A mower's cutting deck is held fore and aft by a flat strut, 6 mm thick and 36 mm high, with 16 mm pins 350 mm apart, and this part must make the strut hold the deck sideways as well, against a belt pull of 1,100 N. The deck offers a second lug in line with the front pin, its near face 203.5 mm outboard of the strut's middle, with a 16 mm shoulder bolt whose shoulder is 7 mm long; the first lug and its nut lie directly outboard of the strut's front eye. A tyre of 270 mm radius turns 34 mm outboard of the strut's middle, its axle 110 mm behind and 55 mm above the rear pin; 1,500 are needed a year, for wet and dirty work.

Alone, the strut would bend over its 6 mm thickness: 1,100 × 350 N·mm on 216 mm³ is about 1,800 MPa. With a second lug, the side pull becomes a push and a pull of 1,100 × 350 / 200 = 1,925 N along the strut, and a flat plate can carry that.

I weld a 5 mm S235 plate under the strut. It widens to 55 mm on the inboard side, because bending peaks where the outer arm begins, at about 63 MPa. The arm leaves the strut 160 mm ahead of the rear pin, clear of the tyre, and stays about 120 mm wide or more, measured along the strut. A notch at the front leaves room for the first lug and its nut.

The plate is laser-cut and folded once, which turns its outer edge up into a 120 mm long ear. The ear's 16.5 mm hole is drilled after welding, in line with the strut's eye, so that weld distortion can't make the pins bind. Powder coating follows.

The model, in FreeCAD:

```python
"""Strut brace."""

import FreeCAD as App
import Part
from FreeCAD import Vector

PLATE = 5
LUG = 6
M16_HOLE = 16.5
STRUT_L = 350
STRUT_W = 36
WISHBONE_SPAN, WISHBONE_W, WISHBONE_EAR = 200, 55, 120

WISHBONE_EYE = Vector(STRUT_L, WISHBONE_SPAN + PLATE / 2, 0)

half, flush, edge = STRUT_W / 2, LUG / 2, WISHBONE_EYE.y
nose, notch = STRUT_L + half, STRUT_L - 25
heel = nose - WISHBONE_EAR


def edge_at(shape, x, y, z):
    point = Vector(x, y, z)
    return min(shape.Edges, key=lambda e: e.CenterOfMass.distanceToPoint(point))


# Bent sheet: a flat web with an upturned flange
profile = [
    (-WISHBONE_W, -half - PLATE),
    (edge, -half - PLATE),
    (edge, half),
    (edge - PLATE, half),
    (edge - PLATE, -half),
    (-WISHBONE_W, -half),
]
wire = Part.makePolygon([Vector(0, y, z) for y, z in profile + profile[:1]])
sheet = Part.Face(wire).extrude(Vector(nose, 0, 0))
sheet = sheet.makeFillet(2 * PLATE, [edge_at(sheet, nose / 2, edge, -half - PLATE)])
sheet = sheet.makeFillet(PLATE, [edge_at(sheet, nose / 2, edge - PLATE, -half)])

# Plan outline: x, y and corner radius
corners = [
    (0, flush, 4),
    (0, -25, 4),
    (120, -WISHBONE_W, 100),
    (300, -WISHBONE_W, 40),
    (STRUT_L, -25, 4),
    (STRUT_L, flush, 4),
    (notch, flush, 4),
    (notch, 40, 40),
    (nose, edge - 25, 40),
    (nose, edge, 0),
    (heel, edge, 0),
    (heel, edge - 25, 40),
    (160, flush, 60),
]
wire = Part.makePolygon([Vector(x, y, -STRUT_W) for x, y, _ in corners + corners[:1]])
plan = Part.Face(wire).extrude(Vector(0, 0, 2 * STRUT_W))
for x, y, radius in corners:
    if radius:
        plan = plan.makeFillet(radius, [edge_at(plan, x, y, 0)])

# Round the top of the flange and drill it for the shoulder bolt
eye = Part.makeCylinder(M16_HOLE / 2, PLATE, WISHBONE_EYE, Vector(0, -1, 0))
brace = sheet.common(plan)
top = [edge_at(brace, x, edge - PLATE / 2, half) for x in (heel, nose)]
result = brace.makeFillet(15, top).cut(eye)
Part.show(result)
```
